Design the half shell on the inward side of a toy robot's left shin. h is measured from the seam inward; positions are (y back, z up).

- Outer half: seam y -10.6 to 31 at z 36.8, and -20.8 to 15 at z 91.5. Its 5 mm bosses enter 1 mm at (-6.5, 43.5) and (16.5, 74.5), for 2.3 x 8 screws from this side.
- Knee (-4, 93): journal about 7.6 mm. Ahead of the knee the thigh's slot is free to h 10.25 and radius 14.6; outside it the thigh's round, of 9 mm radius, turns. Behind, a 5 mm boss of the thigh at (4.2, 99.5) begins at h 7.55. Swing 10° each way.
- Ankle (19.5, 34.5): a 6 mm peg from h 15.7 to the foot's face at 17.9, in a space of radius 7.6. Swing up to 5.5°.
- Rear link: 3.8 thick on the seam, eye at (13.5, 97). The outer half's 3.2 mm peg passes it to h 4.0 and carries 70 N.
- Gear drive enters from below, y -1 to 22.
- Foot link, 5.2 thick and centred at h 4.8, and two wires leave at the top. Over the swing the link takes y 1.1 to 6.9 there.
- Ankle load: 40 N over both halves.
- 200,000 a year.

At knee and ankle the shin hinges on its neighbours without any pins of its own, so this ABS half ends in two flat cheeks with plain holes. The journals enter them as the limb is closed.

The knee cheek has a radius of 14.2 mm, its face at h 10 and a 7.9 mm hole. It is cut off 6 mm behind the hole's centre, short of the thigh's boss. The shell is cut back beyond it, so the thigh's round can turn. The ankle cheek has a radius of 6.7 mm and its face at h 17.7, 0.2 mm from the foot, with a hole of about 6.3 mm. Half of the 40 N on a 1.8 mm wall is 20 / (6 x 1.8) = 1.9 MPa.

Behind the knee a lug grows out of the shell. It leaves 2.1 mm for half the link, then a 2.3 mm wall with a 3.3 mm hole. That wall holds the far end of the peg, which is thus supported on both sides of the link.

The bottom is open for the drive, and the top for the link and wires. With the thigh fully back, the link's front edge comes to y 1.1, so its slot starts at y -0.2. A slot from y 1.0 would leave no gap, as its draft brings its edge to y 1.1 too. The link now has about 1.2 mm, and 0.7 mm at the slot's upper end, z 97.5, where the cheek's slanting rim still reaches back to y 0.5. This costs the cheek a 1 mm web behind its hole; the shell below and in front still holds it. The screw heads sink into wells. All openings draw along h, so the mould needs no slides.

The model, in CadQuery:

```python
"""Left shin inner. The seam lies on x = 0, and the brief's h runs toward -x."""

import math
import cadquery as cq

WALL = 1.8
DRAFT, FINE_DRAFT, SKIN_DRAFT = 1.0, 0.7, 2.0  # on walls, on bosses and ribs, at the seams of the skin
CLEAR_D, BOSS_D, WELL_D, WELL_BOSS_D = 2.6, 5.0, 4.8, 7.4
SEAT, SPIGOT = 2.6, 1.0  # from a joint's face to the screw's head, and how far a boss enters its mate
KNEE = (-4, 93)
ANKLE = (19.5, 34.5)
THIGH_LINK = (15.4, 142.5), (13.5, 97)  # from the pelvis to the lug behind the knee: it sets the shin's angle
KNEE_R = 9
KNEE_TONGUE = 10
KNEE_TONGUE_R = 14.2
KNEE_BORE = 7.9
SHIN = [(36.8, -10.6, 31, 17.5, 4.3, 4.3), (46, -10.8, 31, 17.9, 4.1, 4.1), (60, -11.8, 28.5, 17.8, 4, 3.9), (73, -15, 24, 16.7, 4.2, 3.2), (83, -19.8, 17.5, 16.3, 5, 3), (87.5, -21.8, 15.8, 16.2, 5.3, 3), (91.5, -20.8, 15, 16, 5.3, 3)]
SHIN_ENDS = (2, 1.2, 1.2, 0.4), (2, 1.5, 1, 1)
SHIN_SCREWS = [(-6.5, 43.5), (16.5, 74.5)]
LINK_T = 3.8
LINK_PEG_D = 3.2
LUG_X = 4.4
SHIN_LINK_X = -4.8
SHIN_LINK_T = 5.2
ANKLE_X = (17.9, 22.3)
ANKLE_CHEEK_R = 7
ANKLE_PEG_D = 6
CASE_TOP = 14.7


def spot(at, height):
    """A point (y, z) at a height above the seam."""
    return cq.Vector(-height, at[0], at[1])


def slope(degrees):
    return math.tan(math.radians(degrees))


def rect(u0, u1, v0, v1):
    return [(u0, v0), (u1, v0), (u1, v1), (u0, v1)]


def outline(points, height, grow=0.0, radius=0.0):
    """A closed wire through points, grown all round, its corners rounded by radius, or by a point's third number."""
    flat = [cq.Vector(p[0], p[1]) for p in points]
    turn = math.copysign(1, sum(a.cross(b).z for a, b in zip(flat, flat[1:] + flat[:1])))
    corners = []
    for given, a, p, b in zip(points, flat[-1:] + flat[:-1], flat, flat[1:] + flat[:1]):
        u, v = (p - a).normalized(), (b - p).normalized()
        half, way = u.getAngle(v) / 2, math.copysign(1, u.cross(v).z)
        tip = p + cq.Vector(u.y + v.y, -u.x - v.x).normalized() * (turn * grow / math.cos(half))
        r = (given[2] if len(given) > 2 else radius) + grow * turn * way if radius else 0
        crown = tip + (v - u).normalized() * (r / math.cos(half) - r)
        corners.append([spot((q.x, q.y), height) for q in (tip - u * (r * math.tan(half)), crown, tip + v * (r * math.tan(half)))])
    if not radius:
        return cq.Wire.makePolygon([corner[0] for corner in corners], close=True)
    edges = []
    for corner, after in zip(corners, corners[1:] + corners[:1]):
        edges += [cq.Edge.makeThreePointArc(*corner), cq.Edge.makeLine(corner[2], after[0])]
    return cq.Wire.assembleEdges(edges)


def block(points, start, end, grow=0.0, radius=0.0, draft=DRAFT):
    """An outline drawn from one height to another, narrowing on its way by the draft (widening, if that is negative)."""
    wires = [outline(points, start, grow, radius), outline(points, end, grow - abs(end - start) * slope(draft), radius)]
    return cq.Workplane(obj=cq.Solid.makeLoft(wires, True))


def turning(at, profile):
    """A profile of (radius, height), revolved about the height's axis through a point."""
    plane = cq.Plane(origin=(0, at[0], at[1]), xDir=(0, 0.6, 0.8), normal=(0, -0.8, 0.6))
    return cq.Workplane(plane).polyline(profile).close().revolve(360, (0, 0), (0, 1))


def post(at, d, start, end, draft=DRAFT):
    """A round post of diameter d at its start, narrowing toward its end by the draft."""
    return turning(at, [(0, start), (d / 2, start), (d / 2 - abs(end - start) * slope(draft), end), (0, end)])


def blend(rows, place):
    """The row at any place, on curves that pass through the given rows and never overshoot them."""
    rates = [[(v - u) / (b[0] - a[0]) for u, v in zip(a, b)] for a, b in zip(rows, rows[1:])]
    slopes = [rates[0], *([2 * p * q / (p + q) if p * q > 0 else 0 for p, q in zip(a, b)] for a, b in zip(rates, rates[1:])), rates[-1]]
    k = min(max(sum(r[0] <= place for r in rows) - 1, 0), len(rows) - 2)
    h = rows[k + 1][0] - rows[k][0]
    t = min(max((place - rows[k][0]) / h, 0), 1)
    return [(1 + 2 * t) * (1 - t) ** 2 * a + t * (1 - t) ** 2 * h * p + t * t * (3 - 2 * t) * b + t * t * (t - 1) * h * q for a, b, p, q in zip(rows[k], rows[k + 1], slopes[k], slopes[k + 1])]


def running(steps):
    """The running total of steps, from 0."""
    totals = [0]
    for step in steps:
        totals.append(totals[-1] + step)
    return totals


def stations(rows, ends, inset):
    """Rows for a loft: set in by inset, rounded at the ends, and closer together where the outline turns."""
    first, last = rows[0][0] + inset, rows[-1][0] - inset
    fine = []
    for k in range(241):
        place = first + (last - first) * (1 - math.cos(math.pi * k / 240)) / 2
        row, before, after = (blend(rows, place + d) for d in (0, -1, 1))
        shrink = [inset * math.hypot(1, (after[i] - before[i]) / (after[0] - before[0] or 1)) for i in (1, 2, 3)]
        for end, gone in zip(ends, (place - first, last - place)):
            length = max(end[0] - inset, 0.6)
            if gone < length:
                fall = 1 - math.sqrt(1 - (0.99 * (1 - gone / length)) ** 2)
                shrink = [s + max(e - inset, 0.15) * fall / 0.86 for s, e in zip(shrink, end[1:])]
        fine.append((place, row[1] + shrink[0], row[2] - shrink[1], row[3] - shrink[2], *row[4:]))
    steps = [max(math.hypot(b[0] - a[0], b[i] - a[i]) for i in (1, 2, 3)) for a, b in zip(fine, fine[1:])]
    angles = [[math.atan2(b[i] - a[i], b[0] - a[0]) for i in (1, 2, 3)] for a, b in zip(fine, fine[1:])]
    turns = [0, *(max(abs(q - p) for p, q in zip(a, b)) for a, b in zip(angles, angles[1:]))]
    places = running(steps)
    gaps = [min(6, 0.3 * s / max(t, 1e-9)) for s, t in zip(steps, turns)]
    gaps = [min(max(g, 0.4) + 0.35 * abs(p - q) for g, q in zip(gaps, places)) for p in places[:-1]]
    run = running(s / g for s, g in zip(steps, gaps))
    count, out = max(round(1.6 * run[-1]), 36), []
    for k in range(count + 1):
        here = run[-1] * k / count
        i = min(sum(r <= here for r in run), 240)
        out.append([p + (q - p) * (here - run[i - 1]) / (run[i] - run[i - 1]) for p, q in zip(fine[i - 1], fine[i])])
    return out


def skin(rows, ends, inset=0.0):
    """Half of a sculpted body, lofted through rows along z. It leans in from the parting all round, for draft."""
    rows, lean, past, wires = stations(rows, ends, inset), slope(SKIN_DRAFT), 0.3, []
    middle, reach = (rows[0][0] + rows[-1][0]) / 2, (rows[-1][0] - rows[0][0]) / 2
    for place, low, high, height, *fullness in rows:
        def point(across, up):
            return spot((across, place - lean * up * 0.6 * (place - middle) / reach), up)

        crest, edges = (low + high) / 2, []
        for edge, n in zip((low, high), fullness):
            f = (8 * 2 ** (-1 / n) - 4) / 3
            side = edge + math.copysign(min(lean * height, 0.3 * abs(crest - edge)), crest - edge)
            edges.append(cq.Edge.makeBezier([point(edge, -past), point(edge + (side - edge) * f, height * f), point(crest + (side - crest) * f, height), point(crest, height)]))
        wires.append(cq.Wire.assembleEdges([*edges, cq.Edge.makeLine(point(low, -past), point(high, -past))]))
    beyond = cq.Workplane("YZ").rect(400, 400).extrude(5)
    return cq.Workplane(obj=cq.Solid.makeLoft(wires)).cut(beyond)


def well_boss(at):
    return post(at, WELL_BOSS_D, -0.1, 32, -FINE_DRAFT)


def well(at):
    """What is cut from a well boss: the socket for its mate, the screw's hole and the well for the head."""
    socket, head = BOSS_D / 2 + 0.1, WELL_D / 2
    return turning(at, [(0, -0.2), (socket + 0.3, -0.2), (socket, 0.3), (socket - 0.02, SPIGOT), (CLEAR_D / 2, SPIGOT), (CLEAR_D / 2, SEAT), (head, SEAT), (head + 30 * slope(FINE_DRAFT), 32), (0, 32)])


def centred(width, height, at=(0, 0)):
    return rect(at[0] - width / 2, at[0] + width / 2, at[1] - height / 2, at[1] + height / 2)


SHIN_LINK_FACE = SHIN_LINK_T / 2 - SHIN_LINK_X


def shin_body(w=0.0):
    y, z = KNEE
    tongue = post(KNEE, 2 * (KNEE_TONGUE_R - w), 0, KNEE_TONGUE + 1).intersect(
        block([(y - 20, z - 9), (y - 20, z + 7), (y + 2, z + 7), (y + 6, z + 3), (y + 6, z - 9)], -0.1, 12, -w)
    )
    return (
        skin(SHIN, SHIN_ENDS, w)
        .union(tongue)
        .cut(post(KNEE, 2 * (KNEE_R + 0.35 + w), KNEE_TONGUE - w, 25, -DRAFT))
        .cut(block(rect(y - 20, y + 10, SHIN[-1][0] + 0.2 - w, z + 15), KNEE_TONGUE - w, 25, draft=-DRAFT))
        .union(post(ANKLE, 2 * (ANKLE_CHEEK_R - w), 0, ANKLE_X[0] - 0.2 - w))
    )


def shin_notches():
    """The drive stands up into the shin; the wires and the shin's link leave at its top, and the thigh's link lies in the lug."""
    (y, z), low = KNEE, SHIN[0][0]
    return [
        block([(-2.6, low + 2.4), (23, low + 2.4), (23, low - 0.3), (28, low - 0.3), (28, 20), (-2.6, 20)], -0.1, CASE_TOP + 0.9),
        block(rect(y - 10, y - 5, z + 4, z + 9), -0.1, 3),
        block(rect(y + 3.8, y + 12, z - 4.5, z + 4.5), -0.1, SHIN_LINK_FACE + 0.5),  # clear of the shin's link with the thigh fully back
        block(centred(9, 9, (THIGH_LINK[1][0], THIGH_LINK[1][1] + 1.5)), -0.1, LINK_T / 2 + 0.2),
    ]


def shin_holes():
    return [
        post(KNEE, KNEE_BORE, KNEE_TONGUE - WALL - 0.3, 12, -DRAFT),
        post(ANKLE, ANKLE_PEG_D + 0.25, CASE_TOP, 20, -DRAFT),
        post(THIGH_LINK[1], LINK_PEG_D + 0.1, LINK_T / 2, LUG_X + 0.1, 0),
    ]


def make_left_shin_inner():
    """The half toward -x; the screws go in from it."""
    y, z = THIGH_LINK[1]
    lug = block([(y - 3, z - 8.5, 0.3), (y - 3, z + 3), (y + 3.2, z + 3), (y + 3.2, z - 14, 1), (y + 1, z - 14.5, 0.3)], 0, LUG_X, radius=2.8)
    room = shin_body(WALL)
    for at in SHIN_SCREWS:
        room = room.cut(well_boss(at))
    half = shin_body().union(lug).cut(room)
    for tool in [*shin_notches(), *shin_holes(), *(well(at) for at in SHIN_SCREWS)]:
        half = half.cut(tool)
    return half


result = make_left_shin_inner()
```
